- Bridges two rails on a robot's deck and carries a tall camera column.
- Datum: the rails' top faces and the robot's centre; x is sideways.
- Rails: 45 mm wide, centred at x ±194, standing 15 mm above the deck. M6 slot nuts at (±194, ±68) can slide along y.
- Column foot: flat, 236 × 200 mm, with six M6 bolts from above at x ±108, y 0 and ±50.
- Through the middle pass a motor 40 mm square at x -7, and leads at (58, -40) and (58, 16).
- A gasket ring on the deck presses on the underside: inside 116 × 120 mm, outside 144 × 148 mm, centred at x 24.
- Load: a push on the column's top gives 167 N m in any direction. Camera sway matters.
- Wet deck. 50 a year.

The column's sway starts in this plate, so I use steel: at equal thickness it is three times as stiff as aluminium. It is 4 mm S235, 430 mm wide, laser-cut and folded.

A lip is folded down along front and rear. The lips are 316 mm long, so they fit between the rails with 13.5 mm to spare, and they reach 12 mm below the plate, 3 mm clear of the deck. They stiffen the span under the column. Beyond them the flat plate works alone: in a sideways push, 167 N m over 388 mm is 431 N at a rail, and 431 × 36 / 651 = 24 MPa. The lips' lower edges beside the foot, 76 mm from the rail screws, bear more: 431 × 76 / 611 = 54 MPa. A push fore or aft does more still. Each rail takes half of it, which over the 136 mm between its screws is 614 N, and half the plate with one lip bears that: at most 614 × 76 / 305 = 153 MPa. The worst is a slanting push, which loads one lip both ways: √(54² + 153²) = 162 MPa. S235 yields at 235 MPa, so the plate holds, but it has no thickness to spare.

The opening, 116 × 120 mm, matches the gasket's inside, so the whole ring seals on steel. The foot's bolts go into clinch nuts below, which nobody could reach with a spanner. Holes over the rails are 7.5 mm. Powder coat keeps rust off.

The model, in CadQuery:

```python
"""Saddle."""

import cadquery as cq

SIDES = (-1, 1)
WIDE = {5: 6.5, 6: 7.5}  # holes that take up the scatter of bent and welded pieces
CLINCH = {3: (4.2, 6.3, 1.5), 4: (5.4, 7.9, 2), 5: (6.4, 8.7, 2), 6: (8.75, 11, 4)}  # self-clinching nuts: hole, body, height
EDGE_BREAK = 0.3  # on the cut edges that a hand meets, where a sheet is too large for the tumbler


def grid(a, b):
    """The four corners of a pattern a by b."""
    return [(i * a / 2, j * b / 2) for i in SIDES for j in SIDES]


RAIL_X = 194
SADDLE_W, SADDLE_L, SADDLE_T, SADDLE_LIP_W, SADDLE_LIP_H = 430, 260, 4, 316, 16
SADDLE_SCREWS = grid(2 * RAIL_X, 136)
SHAFT_HOLE, SHAFT_X = (116, 120), 24  # the opening under the column
FOOT_BOLTS = [(s * 108, y) for s in SIDES for y in (-50, 0, 50)]


def rounded(w, h, r, t, centre=(0, 0)):
    return cq.Workplane("XY").center(*centre).rect(w, h).extrude(t).edges("|Z").fillet(r)


def folded(w, l, h, t, r):
    """Bent sheet with a lip down each long side, its top at z = t; r is the inside radius."""
    base = cq.Workplane("XY", origin=(0, 0, t - h))
    outside = base.rect(w, l).extrude(h).edges("|X and >Z").fillet(r + t)
    inside = base.rect(w, l - 2 * t).extrude(h - t).edges("|X and >Z").fillet(r)
    return outside.cut(inside)


def saddle_blank():
    t = SADDLE_T
    return (
        rounded(SADDLE_W, SADDLE_L - 4 * t, 6, t)
        .union(folded(SADDLE_LIP_W, SADDLE_L, SADDLE_LIP_H, t, t))
        .cut(cq.Workplane("XY").pushPoints(SADDLE_SCREWS).circle(WIDE[6] / 2).extrude(t))
        .cut(cq.Workplane("XY").pushPoints(FOOT_BOLTS).circle(CLINCH[6][0] / 2).extrude(t))
        .cut(rounded(*SHAFT_HOLE, 8, t, (SHAFT_X, 0)))
    )


saddle = saddle_blank()
outlines = [edge for face in saddle.faces("|Z").vals() for edge in face.outerWire().Edges()]
wings = [edge for edge in outlines if abs(edge.Center().x) > SADDLE_LIP_W / 2 + SADDLE_T]
lips = saddle.edges("|X and <Z").vals()

result = saddle.newObject(wings + lips).chamfer(EDGE_BREAK)
```
